The back half of a robot-shaped fan's torso is needed, 40,000 a year: it closes the torso and also carries everything inside. From the motor's axis, at the seam with the front half, the outline is 189 mm wide and reaches from -92 to +98 mm in height. The motor is screwed on at x ±24, z 36, against seats 30 mm behind the seam. Its gearbox, 75 mm wide, extends to 88 mm, with a 14 by 2 mm tongue at z 8 to be supported up to 97 mm. The torso turns on a metal swivel, fixed by four 2.9 mm screws at x ±18, z -56 and -78, 5 mm behind the seam. A hand's 30 N on the head puts about 7.5 N m into these. The front half's screws enter from behind at x ±63, z 85.5 and x ±83, z -54, with their seats 28 mm in front of the seam. The seam also takes in the swivel's 21 mm tube at the bottom, the arms' collars, 16 mm round with flats at 13 mm, at z 63.5, and the neck, whose plate, 44 mm wide and 3 mm thick, lies under the roof. Two clamps for the wires are screwed on at x 46, z -6 and 66, 7.2 mm behind the seam. The sweep knob rises from the gearbox on a 10 mm stem at x 14.6, 66 mm behind the seam. Air for a 148 mm impeller comes in here, through openings of at most 7 mm. Mains parts lie inside, so it must resist fire.

So many seats, slots and wells in one piece mean moulding, here in flame-retardant ABS with 2 mm walls. The shell is 46 mm deep. Only the gearbox needs more, so a housing 88 mm wide stands out to 102 mm behind the seam.

The swivel's screws are the hard point: 7.5 N m over 22 mm of height is about 170 N a screw, and a 2 mm floor alone would flex. Two spars from floor to roof, a shelf between them and short webs box the four wells in.

The screws that close the torso and hold the swivel go in from behind through deep wells, so the front stays clean. The motor sits on two 7.6 mm bosses, and a pocket in the housing's end holds the gearbox's tongue.

The back and its bevels are slotted for air, in slots about 6 mm wide. Nearly everything is drawn along one pull; a single slide makes the hole for the sweep knob in the housing's top.

The part in build123d (millimetres):

```python
"""Rear shell."""

from functools import cache
from math import asin, cos, degrees, pi, radians, tan
from build123d import *

WALL, RIB, DRAFT = 2.0, 1.4, 1.0
BOSS_D, PILOT_D, CLEAR_D = 6.0, 2.3, 3.3  # for 2.9 thread-forming screws
BIG_BOSS_D, BIG_PILOT_D = 7.6, 2.8  # for 3.5 thread-forming screws
TORSO_HALF, TORSO_TOP, TORSO_BOTTOM, TORSO_HIP, TORSO_DRAFT = 93, 98, -90.5, -84.5, 1.2
ROOF_EDGE = 88.4
ROOF_SLOPE = 15
BAND_OUT = 1.5
BAND_LIFT = 2
SHELL_SCREWS, SHELL_JOINT = [(s * x, z) for s in (-1, 1) for x, z in ((63, 85.5), (83, -54))], -28
WELL_D, DRIVER_D = 6.4, 7
BACK_Y, BACK_SIDE, BACK_UNDER, BACK_OVER = 46, (30, 14), (18, 20), (41, 5)  # each bevel's start and depth
POD_W, POD_TOP, POD_BOTTOM, POD_END = 88, 27, -49, 102  # the gearbox's housing
SPAR_X, SPAR_Y, SHELF_Y, SPAR_T = 43.2, 8, 13, 1.2  # two spars from floor to roof, and a shelf between them, carry the torso on its swivel
VENT_W, VENT_PITCH, VENT_SIDE, VENT_ROWS = 5.8, 8.4, 53.5, [(-90, -50), (-46, -8), (-4, 34), (38, 78)]
VENT_OVER, VENT_UNDER, VENTS_UNDER = (66, 90), (-90, -65), (-36.4, -28, -8.4, 0, 8.4, 28, 36.4)  # the back is shut for 15 mm round the coil and its plug
HARNESS_X, HARNESS_Y, CLAMP_ZS = 37, 4, (-6, 66)
CLAMP_D, CLAMP_T, CLAMP_REACH = 4, 1.2, 9  # a P-clip
CLAMP_SEAT = HARNESS_Y + CLAMP_D / 2 + CLAMP_T
CLAMP_SCREWS, CLAMP_PILOT_L = [(HARNESS_X + CLAMP_REACH, z) for z in CLAMP_ZS], 14
SWIVEL_D = 21
SWIVEL_SCREWS, SWIVEL_SEAT = [(s * 18, z) for s in (-1, 1) for z in (-56, -78)], 5
STACK_Y = 14
STACK_T = 16
MOTOR_BOLTS = 48
MOUNT_Z = 36
WORM_MODULE = 0.5
WORM_PITCH_D = 4
WHEEL_TEETH = 50
GEAR_Y = 66
HELIX = degrees(asin(WORM_MODULE / WORM_PITCH_D))  # the worm's lead angle, and the wheel's helix; both right-handed
WORM_LEAD = pi * WORM_MODULE / cos(radians(HELIX))
WHEEL_PITCH_D = WHEEL_TEETH * WORM_LEAD / pi
SPINDLE_X = (WORM_PITCH_D + WHEEL_PITCH_D) / 2
CASE_REAR = 88
CASE_TOP = 9
TONGUE = (14, 9, 2)
ARM_L = 21
PULL_STEM_D = 10
NECK_SCREWS = [(-14, 0), (14, 0)]
NECK_BOSS_D = 7
NECK_GRIP = WALL + 0.2
NECK_PLATE_W = 44
NECK_PLATE_T = 3
SHOULDER_Z = 63.5
COLLAR_NECK = 16
COLLAR_FLATS = 13
COLLAR_GRIP = 3.7
COLLAR_X = TORSO_HALF + BAND_OUT
SIDES = (-1, 1)
CUT, KEEP = Mode.SUBTRACT, Mode.INTERSECT


def level(z):
    """The plane z; it looks up."""
    return Plane.XY.offset(z)


def across(y):
    """The plane y, with x and z as its axes; it looks forward."""
    return Plane.XZ.offset(-y)


def along(x):
    """The plane x, with y and z as its axes; it looks toward +x."""
    return Plane.YZ.offset(x)


def slope(angle):
    return tan(radians(angle))


def both(points):
    """A symmetric outline from its right half."""
    return [*points, *[(-x, y) for x, y in reversed(points)]]


def pair(x, y=0):
    return [(-x, y), (x, y)]


def circles(plane, d, spots=((0, 0),), bore=0):
    with BuildSketch(plane) as sketch:
        with Locations(*spots):
            Circle(d / 2)
            if bore:
                Circle(bore / 2, mode=CUT)
    return sketch.sketch


def bars(plane, w, h, spots=((0, 0),), r=0):
    with BuildSketch(plane) as sketch:
        with Locations(*spots):
            RectangleRounded(w, h, r) if r else Rectangle(w, h)
    return sketch.sketch


def ovals(plane, length, w, spots=((0, 0),), turn=0):
    with BuildSketch(plane) as sketch:
        with Locations(*spots):
            SlotOverall(length, w, rotation=turn)
    return sketch.sketch


def figure(plane, points, r=0, grow=0):
    with BuildSketch(plane) as sketch:
        Polygon(*points, align=None)
        if grow:
            offset(amount=grow, kind=Kind.INTERSECTION)
        if r:
            fillet(sketch.vertices(), r)
    return sketch.sketch


def flatted(plane, d, flats, spots=((0, 0),), turn=0):
    """A round with two flats, which look along y."""
    with BuildSketch(plane) as sketch:
        with Locations(*spots):
            Circle(d / 2)
            Rectangle(2 * d, flats, rotation=turn, mode=KEEP)
    return sketch.sketch


def drafted(sketch, depth, draft=DRAFT, mode=Mode.ADD):
    """Extrudes a sketch with draft: its walls lean in on the way, or out if the draft is negative."""
    solids = []
    for face in sketch.faces():
        way = face.normal_at() * (1 if depth > 0 else -1)
        solid = Solid.extrude(face, way * abs(depth))
        walls = [f for f in solid.faces() if abs(f.normal_at().dot(way)) < 0.5]
        solids.append(solid.draft(walls, Plane(face.center(), z_dir=way), draft))
    add(solids, mode=mode)


def pilots(plane, spots, depth, d=PILOT_D):
    """Cored holes for thread-forming screws, of that size half way along the screw."""
    drafted(circles(plane, d + 0.1, spots), depth, 0.55, CUT)


def trimmed(plane):
    """Cuts away what lies on the side that the plane looks to."""
    extrude(bars(plane, 800, 800), 400, mode=CUT)


def torso_outline(inset=0.0, lift=0.0, out=0.0):
    """The torso's section at the seam: sloping shoulders, a flat top for the neck, a bowed bottom."""
    half, top, drop = TORSO_HALF + out - inset, TORSO_TOP - inset, inset / cos(radians(ROOF_SLOPE)) - lift
    edge = ROOF_EDGE + (TORSO_HALF - half) * slope(ROOF_SLOPE) - drop
    flat, hip = half - (top - edge) / slope(ROOF_SLOPE), TORSO_HIP + inset - out
    with BuildSketch(across(0)) as sketch:
        with BuildLine():
            Polyline(*both([(half, hip), (half, edge), (flat, top)]))
            ThreePointArc((-half, hip), (0, TORSO_BOTTOM + inset - out), (half, hip))
        make_face()
        fillet(sketch.vertices().group_by(Axis.Y)[0], 6 - inset)
        fillet(sketch.vertices().group_by(Axis.Y)[-2], max(3 - inset, 1.6))
    return sketch.sketch


def seam_notches(mode=CUT):
    """The openings that the shells share: shoulders, neck and swivel."""
    for side in SIDES:
        extrude(flatted(along(side * (COLLAR_X - 6)), COLLAR_NECK + 0.3, COLLAR_FLATS + 0.2, [(0, SHOULDER_Z)]), side * 10, mode=mode)
    extrude(ovals(level(TORSO_TOP - 6), 2 * NECK_SCREWS[1][0] + NECK_BOSS_D + 0.4, NECK_BOSS_D + 0.4), 10, mode=mode)
    extrude(ovals(level(TORSO_TOP - 6), DRIVER_D + 6, DRIVER_D, [(3 - ARM_L, 0)]), 10, mode=mode)  # lets a driver down to a pin of the linkage that sweeps the torso
    extrude(circles(level(TORSO_BOTTOM + 6), SWIVEL_D + 0.4), -12, mode=mode)


def back_bevels(inset):
    """Cuts the back and its four bevels."""
    trimmed(Plane((0, BACK_Y - inset, 0), z_dir=(0, 1, 0)))
    for (start, depth), edge in ((BACK_SIDE, Vector(COLLAR_X, 0, 0)), (BACK_SIDE, Vector(-COLLAR_X, 0, 0)), (BACK_UNDER, Vector(0, 0, TORSO_BOTTOM - BAND_OUT)), (BACK_OVER, Vector(0, 0, TORSO_TOP))):
        trimmed(Plane(edge + Vector(0, start, 0), z_dir=edge.normalized() * (BACK_Y - start) + Vector(0, depth, 0)).offset(-inset))


@cache
def rear_skin(inset=0.0):
    """The rear shell as a solid, so far under its surface"""
    with BuildPart() as skin:
        drafted(torso_outline(inset, BAND_LIFT, BAND_OUT), -BACK_Y - 1, TORSO_DRAFT)
        back_bevels(inset)
        drafted(bars(across(BACK_Y - 6), POD_W - 2 * inset, POD_TOP - POD_BOTTOM - 2 * inset, [(0, (POD_TOP + POD_BOTTOM) / 2)], 14 - inset), BACK_Y - 6 - POD_END + inset, 1.5)
        fillet(skin.edges().group_by(Axis.Y)[-1], 5 - inset)
    return skin.part


def screw_wells(grow=0.0, mode=Mode.ADD):
    """The wells through which the shell screws and the swivel's screws go in from behind."""
    for spots, seat in ((SHELL_SCREWS, SHELL_JOINT), (SWIVEL_SCREWS, SWIVEL_SEAT)):
        drafted(circles(across(seat + WALL - grow), WELL_D + 1.6 * grow, spots), seat - BACK_Y - 2, -0.6, mode)


def clamp_cores(grow=0.0):
    """The harness clamps' long bosses are cored out from behind"""
    floor = CLAMP_SEAT + CLAMP_PILOT_L + WALL - grow
    drafted(circles(across(floor), BOSS_D - 2.6 + grow, CLAMP_SCREWS), floor - BACK_Y - 2, -0.6, CUT)


def vents():
    """Each intake slot of the back as (x, bottom, top); with the pod's they are about as open as the grille in the front half."""
    slots = [(k * VENT_PITCH, *VENT_OVER) for k in range(-4, 5)] + [(x, *VENT_UNDER) for x in VENTS_UNDER]
    for x in [side * (VENT_SIDE + k * VENT_PITCH) for side in SIDES for k in range(5)]:
        for low, high in VENT_ROWS:
            wells = [z for u, z in SHELL_SCREWS if abs(x - u) < 9.5 and low < z < high]
            slots.append((x, low, min([high, *[z - 8 for z in wells]])))
    floor = lambda x: TORSO_BOTTOM + (TORSO_HIP - TORSO_BOTTOM) * (x / TORSO_HALF) ** 2 + 3
    return [(x, max(low, floor(x)), high) for x, low, high in slots]


def pod_vents():
    """The slots in the pod's end as (x, bottom, top): shorter in its corners, and under the gear case's tongue."""
    low, high = POD_BOTTOM + 7, POD_TOP - 7
    ends = {0: (low, 2), 1: (low, 2), 4: (low + 6, high - 6)}
    return [(k * VENT_PITCH, *ends.get(abs(k), (low, high))) for k in range(-4, 5)]


@cache
def make_rear_shell():
    inner, stack_rear, ledge = BACK_Y - WALL, STACK_Y + STACK_T, TORSO_TOP - NECK_GRIP - NECK_PLATE_T - 0.3
    tongue_at, shelf, web_x = [(0, CASE_TOP - TONGUE[2] / 2)], POD_BOTTOM + 0.8, SWIVEL_SCREWS[2][0]
    with BuildPart() as frame:  # spars, shelf and webs box the swivel's wells in with the floor
        drafted(bars(across(SPAR_Y), SPAR_T, 200, pair(SPAR_X)), -BACK_Y, -0.5)
        drafted(bars(across(SHELF_Y), 2 * SPAR_X, SPAR_T, [(0, shelf)]), -BACK_Y, -0.5)
        drafted(bars(across(SHELF_Y + 0.5), SPAR_T, 50, pair(web_x, shelf - 25)), -BACK_Y, -0.5)
        trimmed(Plane((0, BACK_Y - 1, 0), z_dir=(0, 1, 0)))
        add(rear_skin(1), mode=KEEP)
    with BuildPart() as inside:
        screw_wells(WALL)
        drafted(bars(across(3), 5.5, 1.2, [(x + side * 7.2, z) for side in SIDES for x, z in SHELL_SCREWS if z < 0 < side * x]), -BACK_Y, -0.5)  # tie the lower wells to the walls
        drafted(circles(across(stack_rear), BIG_BOSS_D, pair(MOTOR_BOLTS / 2, MOUNT_Z)), -BACK_Y, -DRAFT)
        drafted(circles(across(CLAMP_SEAT), BOSS_D, CLAMP_SCREWS), -BACK_Y, -0.6)
        pads = [(side * (COLLAR_X - COLLAR_GRIP + 1.5), SHOULDER_Z + s * (COLLAR_FLATS / 2 + 2)) for side in SIDES for s in SIDES]
        drafted(bars(across(0), 2.6, RIB, pads), -BACK_Y, -0.5)  # the collars' flanges bear on these
        for side in SIDES:  # rails for the neck plate
            drafted(figure(across(DRIVER_D / 2 + 1), [(side * (NECK_PLATE_W / 2 + u), ledge + v) for u, v in ((0.4, 4), (1.6, 4), (1.6, -1.2), (-2.5, -1.2), (-2.5, 0), (0.4, 0))][::side]), -BACK_Y, -0.5)
        back_bevels(1)
        trimmed(Plane((0, 0, TORSO_TOP - 1), z_dir=(0, slope(TORSO_DRAFT), 1)))
    with BuildPart() as shell:
        add(rear_skin())
        add(rear_skin(WALL), mode=CUT)
        for x, low, high in vents():
            start = BACK_UNDER[0] - 2 if low < POD_BOTTOM else BACK_SIDE[0] - 4
            drafted(bars(across(start), VENT_W + 0.4, high - low, [(x, (low + high) / 2)]), start - BACK_Y - 1, mode=CUT)
        for x, low, high in pod_vents():
            extrude(ovals(across(POD_END - 4), high - low, VENT_W, [(x, (low + high) / 2)], 90), -5, mode=CUT)
        add([frame.part, inside.part])
        drafted(bars(across(CASE_REAR + 3), TONGUE[0] + 3.4, TONGUE[2] + 3.2, tongue_at), CASE_REAR + 4 - POD_END, -DRAFT)
        drafted(bars(across(CASE_REAR + 3), TONGUE[0] + 0.6, TONGUE[2] + 0.4, tongue_at), CASE_REAR + 3 + WALL - POD_END, 0.6, CUT)
        screw_wells(mode=CUT)
        extrude(circles(across(SHELL_JOINT), CLEAR_D, SHELL_SCREWS), -3, mode=CUT)
        extrude(circles(across(SWIVEL_SEAT), CLEAR_D, SWIVEL_SCREWS), -3, mode=CUT)
        pilots(across(stack_rear), pair(MOTOR_BOLTS / 2, MOUNT_Z), stack_rear - inner, BIG_PILOT_D)
        pilots(across(CLAMP_SEAT), CLAMP_SCREWS, -CLAMP_PILOT_L)
        clamp_cores()
        extrude(circles(level(POD_TOP - 6), PULL_STEM_D + 1, [(SPINDLE_X, GEAR_Y)]), 8, mode=CUT)
        seam_notches()
    return shell.part


result = make_rear_shell()
```
